Ten short columns per drone pass through its foam top float and join what sits on top to the deck plate underneath. At 40 vehicles that makes 400 a year.

The deck's upper face is the datum. An M5 x 16 countersunk screw comes up through the 6 mm deck. At 61 mm height the column's top meets a 4 mm thick rail foot or the lifting block, held down by an M4 screw that reaches 8 mm in. The hole through the foam is 13 mm. The foam must not be squeezed when the screws are tightened.

When the vehicle is hoisted, its 270 N hangs on two of the columns, and with the sling off centre one takes up to 195 N; allow double for a snatch. They live in seawater, where zinc anodes on the frames protect them, and the rails above them, through deck and screws: that path must be bare metal. They are assembled by hand, with both screws tightened separately: the deck screw before the float goes over the columns, the top screw after.

Hexagon bar gives a spanner something to hold while the deck screw is tightened, and leaves nothing to machine but the ends. Once the float is on, no spanner reaches the column. Tightening the top screw then turns it the way that tightens the deck screw, but undoing the top screw turns it the other way, so the deck screw must be the tighter of the two. The bar is 6061-T6, sawn, faced to 61 mm, tapped at both ends and hard anodised with both threads masked, so that the screws touch bare metal and the zinc protects column and rail.

The column is a hard stop between deck and rail, so the foam sees none of the screws' force.

Strength doesn't decide the size. Even 390 N on the 67 mm² left beside the M5 thread is only 5.8 MPa. What counts is the wall round that thread: 10 mm across flats leaves 2.5 mm. Across the corners it measures 11.5 mm, which still drops through the 13 mm hole.

Both threads are 12 mm deep, with core holes three pitches deeper for the tap. The deck screw engages 10 mm of its thread.

CAD program (build123d, mm):

```python
"""Pillar."""

from build123d import *

UP = Vector(0, 0, 1)
DOWN = Vector(0, 0, -1)
BELOW = (Align.CENTER, Align.CENTER, Align.MAX)
PITCH = {2: 0.4, 3: 0.5, 4: 0.7, 5: 0.8, 6: 1.0, 8: 1.25}
DECK_Z = 186
DECK_T = 6
DECK_TOP = DECK_Z + DECK_T
FLOAT_LOWER = [(180, -298, 64, 78, -142, 143, 160, 66, 286), (183, -307, 71, 85, -146, 151, 165, 73, 294), (188, -314, 76, 90, -148, 157, 169, 77, 299),
               (196, -320, 80, 94, -150, 162, 172, 80, 303), (205, -322, 81, 95, -150, 163, 173, 81, 304)]
FLOAT_UPPER = [FLOAT_LOWER[-1], (212, -321, 79, 92, -150, 160, 173, 80, 303), (218, -319, 76, 86, -149, 153, 173, 78, 302), (224, -316, 72, 77, -147, 142, 174, 76, 301),
               (232, -306, 68, 61, -143, 124, 178, 74, 300), (241, -286, 64, 43, -138, 104, 192, 72, 298), (250, -265, 61, 29, -132, 84, 212, 69, 295),
               (255, -252, 59, 24, -128, 72, 222, 65, 291), (257, -243, 56, 22, -126, 63, 226, 59, 284)]
FLOAT_TOP = FLOAT_UPPER[-1][0]
RAIL_FOOT_T = 4
PILLAR_AF, PILLAR_L = 10, FLOAT_TOP - RAIL_FOOT_T - DECK_TOP


def place(point, way=UP, across=None):
    """A place with its z along way, and its x along across."""
    way = Vector(way).normalized()
    return Location(Plane(point, across or (Vector(0, 1, 0) if abs(way.X) > 0.9 else Vector(1, 0, 0) - way * way.X), way))


def hole(d, depth):
    Cylinder(d / 2, depth, align=BELOW, mode=Mode.SUBTRACT)


def tapped(d, depth):
    """A blind thread, and its core hole three pitches deeper."""
    hole(d, depth)
    hole(d - PITCH[d], depth + 3 * PITCH[d])


def hexagon(across_flats, z=0):
    with BuildSketch(Plane.XY.offset(z)) as sketch:
        RegularPolygon(across_flats / 2, 6, major_radius=False)
    return sketch.sketch


PILLAR_TAP = 12

with BuildPart() as pillar:
    extrude(hexagon(PILLAR_AF), PILLAR_L)
    with Locations(place((0, 0, 0), DOWN)):
        tapped(5, PILLAR_TAP)
    with Locations((0, 0, PILLAR_L)):
        tapped(4, PILLAR_TAP)

result = pillar.part
```
